The bent neck of a welding torch plugs into a holder and must always point the same way. Its outer tube is stainless, 15 mm across, and needs something fixed to it that a union nut can clamp against the holder's end. That end is 20 mm across with a 15.1 mm bore, and has a slot on one side, 4 mm wide and 3.5 mm deep. The nut is 19 mm inside, and its floor has a 15.5 mm opening for the neck. A sideways knock of 18 N at the contact tip's end, 113 mm off the neck's axis, tries to turn the neck. It runs hot near the arc. The yearly number is 400.

The knock gives 18 × 0.113 = 2 N m, and I don't want to rely on the nut's friction for that. So the piece is a ring with one dog that drops into the holder's slot. The dog is 3.9 mm wide, which leaves 0.1 mm of play, and 3 mm long, so it never touches the slot's floor and the ring seats flat. The play alone does not keep the neck pointing the same way: 0.1 mm at the dog's outer edge, 9.1 mm from the axis, is 0.1 × 113 / 9.1 = 1.2 mm at the contact tip's end. So the neck is always fitted against the same side of the slot: whoever fits it first turns it clockwise, seen from the nut's outer end, until the dog meets the slot's side, and holds it there while tightening the nut. The nut tightens the same way round, so its drag keeps the dog on that side. A knock the other way can still shift the tip by that much if the nut slips, so its place is checked after a knock.

The ring is 18.6 mm across, to go inside the nut, with a 15.1 mm bore that slips on the tube for welding. It is 304, like the tube, so the two weld well. The dog is then 1.75 mm thick. It carries 2 N m at a radius of 8.4 mm, or 240 N, on 5.2 mm² of flank: 46 MPa.

A body 6 mm high gives the weld and the nut a stiff ring. I turn it in one piece, 9 mm long, and mill one end down round the dog.

The weld needs room of its own. The nut's floor leaves only 0.25 mm round the tube and the holder's bore 0.05 mm, so a bead on either face would keep the ring or the nut from seating. So the bore has a chamfer of 1 mm at 45° at the end away from the dog. The weld goes in there and is dressed flush with the face. That leaves a throat of 1 mm, the chamfer's depth, on 47 mm round the tube, or 47 mm². The knock's 2 N m is 270 N at the tube's surface, which puts 6 MPa on it.

The part in CadQuery (millimetres):

```python
"""Neck collar."""

import cadquery as cq

COLLAR_D, COLLAR_T, DOG_SLOT, DOG_H, DOG_PLAY = 18.6, 6, 4, 3, 0.1  # the dog clocks the neck in the holder and the union nut clamps it
DOG_W = DOG_SLOT - DOG_PLAY  # the neck is always fitted with the dog against the same side of the slot
NECK_D = 15
WELD_CHAMFER = 1  # room for the weld to the neck, which is dressed flush


def make_tube(d, bore, z0, z1):
    return cq.Workplane("XY", origin=(0, 0, z0)).circle(d / 2).circle(bore / 2).extrude(z1 - z0)


dog = (
    cq.Workplane("XY", origin=(COLLAR_D / 2, 0, -DOG_H))
    .rect(COLLAR_D, DOG_W)
    .extrude(DOG_H)
    .intersect(make_tube(COLLAR_D, NECK_D + 0.1, -DOG_H, 0))
)

collar = (
    make_tube(COLLAR_D, NECK_D + 0.1, 0, COLLAR_T)
    .union(dog)
    .faces(">Z")
    .edges(cq.selectors.RadiusNthSelector(0))
    .chamfer(WELD_CHAMFER)
)

result = collar
```
